Design the left bracket of a drone's tilting camera. The datum is a point on the centre plane, 3.5 mm behind the tilt axis and level with it. Give x aft, z up, and y outward to the left.

- The deck's flat underside is at z 13.7. Screws come down through it at x 18.5 and 24.2, y 15.8. Shoulders under it stand at y 13.67, facing outward, and at x 27.05, facing forward.
- The camera pod's side is at y 13.4, with a 6.25 mm bore on the tilt axis.
- Inside the bore, a servo shaft with 15 teeth, 3.0 mm over the tips and 2.55 mm at the roots, is free from y 11.9 to its end at y 14.9. The bracket holds this shaft still, and the pod turns round it through 90° with up to 0.012 N m.

The ground is at z −12.7. A knock from below puts 10 N upward on this bracket at the tilt axis. Marketing wants its outside to look like a gimbal motor. 100,000 a year.

Styling and a bearing surface in one piece suggest a moulding. This is an ABS dish with 1.1 mm walls, open toward the pod.

An 18 mm drum with an 11.5 mm cap gives the motor look, with an oval eye on its rim. Behind it an arm rises to the deck and lies against both shoulders, which set its position before the screws go in. Under the knock the bracket tips on the front of its top face. That is 10 x 18.9 = 189 N mm, or about 21 N on the rear screw alone, 8.8 mm behind. Both screws enter solid bosses with pilot holes 5.7 mm deep.

The trunnion, 5.95 mm at its tip, runs in the pod's bore. Its end has a splined socket 3.3 mm deep with 0.02 mm of clearance and a 45° lead-in, so the servo's torque needs no extra part. The eye and the screw holes lie across the mould's opening and need side actions.

The part in build123d (millimetres):

```python
"""Left cheek, upright on the brief's datum with x aft and z up. Here y runs to the right, so the cheek lies at negative y."""

import math
from functools import cache
from build123d import *

SUB = Mode.SUBTRACT
WALL = 1.1
DRAFT = 1.2
RIB_DRAFT = 0.8
PILOT = 1.3
DECK_Z = 26.4
TILT_Z = 12.7
AXIS_AHEAD = 3.5  # the tilt axis lies ahead of the drums' centre, so that the pod stays 3.2 above the feet at every tilt
CHEEK_Y, CHEEK_R, CAP_D, CAP_Y = (13.7, 18.4), 9, 11.5, 20.2
CHEEK_TOP = DECK_Z - TILT_Z
CHEEK = [(0, -5.3), (13.8, -5.3), (20, 1.8), (27, 1.8), (27, CHEEK_TOP), (14, CHEEK_TOP), (13.4, 8.5), (9, 7.4), (0, 7.4)]
CHEEK_SCREWS, CHEEK_SCREW_Y = (18.5, 24.2), 15.8  # behind the drum's centre
EYE_ANGLE = 137  # the oval eye on each drum
HUB_D = 6
HUB_Y = 11.9
SPLINE_D, SPLINE_ROOT, SPLINE_TEETH = 3, 2.55, 15  # mates with the servo's output spline


def tan(degrees):
    return math.tan(math.radians(degrees))


def polar(radius, degrees):
    return radius * math.cos(math.radians(degrees)), radius * math.sin(math.radians(degrees))


def outline(points, radius=0):
    """A flat face through the points, with round corners."""
    face = Face(Wire.make_polygon([(*p, 0) for p in points]))
    return face.fillet_2d(radius, face.vertices()) if radius else face


def oblong(xs, ys, radius=0):
    return outline([(xs[0], ys[0]), (xs[1], ys[0]), (xs[1], ys[1]), (xs[0], ys[1])], radius)


def prism(face, z0, z1, draft=DRAFT):
    """The face at height z0, drawn to z1 and narrowing that way."""
    if not draft:
        return Solid.extrude(Pos(0, 0, z0) * face, (0, 0, z1 - z0))
    solid = Solid.extrude_taper(face, face.normal_at() * abs(z1 - z0), draft)
    return Pos(0, 0, z0) * (solid if solid.center().Z * (z1 - z0) > 0 else solid.mirror(Plane.XY))


def rib(xs, ys, z0, z1, draft=RIB_DRAFT):
    """A rib that stands on z0 and has these sizes at its tip, z1."""
    grow = abs(z1 - z0) * tan(draft)
    (x0, x1), (y0, y1) = sorted(xs), sorted(ys)
    return prism(oblong((x0 - grow, x1 + grow), (y0 - grow, y1 + grow)), z0, z1, draft)


def post(at, d, z0, z1, draft=RIB_DRAFT):
    """A boss, or the pin that cores a hole: it stands on z0 and is d across at its tip, z1."""
    base, height = Plane((*at, z0), z_dir=(0, 0, z1 - z0)), abs(z1 - z0)
    return Solid.make_cone(d / 2 + height * tan(draft), d / 2, height, base) if draft else Solid.make_cylinder(d / 2, height, base)


def pin(at, d, z0, z1):
    return post(at, d, z0, z1, 0)


def bar(radii, length):
    """Two circles, at the origin and on the x axis, and their tangents."""
    angle = math.degrees(math.acos((radii[0] - radii[1]) / length))
    a, b = Vector(polar(radii[0], angle)), Vector(polar(radii[1], angle)) + (length, 0)
    c, d = Vector(b.X, -b.Y), Vector(a.X, -a.Y)
    return Face(Wire([Edge.make_line(a, b), Edge.make_three_point_arc(b, (length + radii[1], 0), c), Edge.make_line(c, d), Edge.make_three_point_arc(d, (-radii[0], 0), a)]))


ALONG_Y = Plane.XZ.location  # local x, y, z lie along x, z, -y


@cache
def cheek_body(inset=0):
    """A cheek of the camera's fork, lying flat: x and y are the product's x and z from the drum's centre, z is outward."""
    inner, outer = CHEEK_Y
    plan = outline(CHEEK)
    with BuildPart() as cheek:
        add(prism(Face(plan.outer_wire().offset_2d(-inset, Kind.INTERSECTION)) if inset else plan, inner, outer - 0.5 - inset, RIB_DRAFT))
        fillet([edge for edge in cheek.edges() if edge.bounding_box().size.Z > 1], 1.6 - inset)
        add(Solid.revolve(Plane.XZ * outline([(0, inner), (CHEEK_R - inset, inner), (CHEEK_R - 0.1 - inset, outer - 0.7 - 0.4 * inset), (CHEEK_R - 0.8 - 0.4 * inset, outer - inset),
                                              (CAP_D / 2 + 1.6 - inset, outer - inset), (CAP_D / 2 + 1.4 - inset, outer + 0.5 - inset), (CAP_D / 2 - inset, outer + 0.5 - inset),
                                              (CAP_D / 2 - 0.1 - inset, CAP_Y - 0.4 - inset), (CAP_D / 2 - 0.5 - inset, CAP_Y - inset), (0, CAP_Y - inset)]), 360, Axis.Z))
    return cheek.part


def spline(grow=0):
    """The section of the servo's output shaft."""
    return outline([polar((SPLINE_ROOT if k % 2 else SPLINE_D) / 2 + grow, 180 * k / SPLINE_TEETH) for k in range(2 * SPLINE_TEETH)])


def cheek_eye(grow, inside, outside):
    """The oval eye on the drum, between two radii; its walls are upright for the mould's slide."""
    plan = Pos(polar(CHEEK_R, EYE_ANGLE)[0] - 0.5, sum(CHEEK_Y) / 2 - 0.3) * bar((0.8 + grow, 0.8 + grow), 1.3)
    return (ALONG_Y * prism(plan, 0, -40, 0) & pin((0, 0), 2 * outside, *CHEEK_Y)) - pin((0, 0), 2 * inside, *CHEEK_Y)


def cheek_pilots(length=0):
    return [ALONG_Y * pin((x, CHEEK_SCREW_Y), PILOT, -CHEEK_TOP - length, 5.7 - CHEEK_TOP) for x in CHEEK_SCREWS]


def cheek_place(side):
    """Stands a flat cheek up on that side; the right one is then mirrored."""
    return lambda solid: ALONG_Y * solid if side < 0 else (ALONG_Y * solid).mirror(Plane.XZ)


side = -1

(inner, outer), axis = CHEEK_Y, Pos(-AXIS_AHEAD, 0)
within = lambda solid, inset: axis * solid & (cheek_body(inset) + axis * pin((0, 0), HUB_D + 1, HUB_Y - 1, inner + 0.5))
with BuildPart() as cheek:
    add(cheek_body())
    add(cheek_eye(0.55, CHEEK_R - 0.8, CHEEK_R + 0.2))
    add([cheek_body(WALL), cheek_eye(0, CHEEK_R - 0.35, CHEEK_R + 1)], mode=SUB)
    # Inside: bosses for the screws from the deck, and the trunnion
    add([rib((x - 1.7, x + 1.7), (CHEEK_TOP - 6.6, CHEEK_TOP - 0.5), outer - 1, inner) for x in CHEEK_SCREWS])
    add(cheek_pilots(), mode=SUB)
    add(within(post((0, 0), HUB_D - 0.05, CAP_Y, HUB_Y), WALL / 2))
    chamfer(cheek.faces().sort_by(Axis.Z)[0].edges(), 0.3)
    if side < 0:  # a splined socket for the servo's shaft, with a lead-in, cored beyond it
        add([axis * prism(spline(0.02), HUB_Y, HUB_Y + 3.3, 0), axis * post((0, 0), SPLINE_ROOT - 0.2, HUB_Y, outer), axis * post((0, 0), SPLINE_ROOT - 0.2, HUB_Y, HUB_Y + 0.6, 45)], mode=SUB)
    else:  # a way for the leads
        add(within(post((0, 0), HUB_D - 2.1, HUB_Y, CAP_Y) + rib((0, HUB_D / 2 + 0.2), (-1.2, 1.2), HUB_Y, CAP_Y), WALL), mode=SUB)
with BuildPart() as upright:
    add(cheek_place(side)(cheek.part))

result = upright.part
```
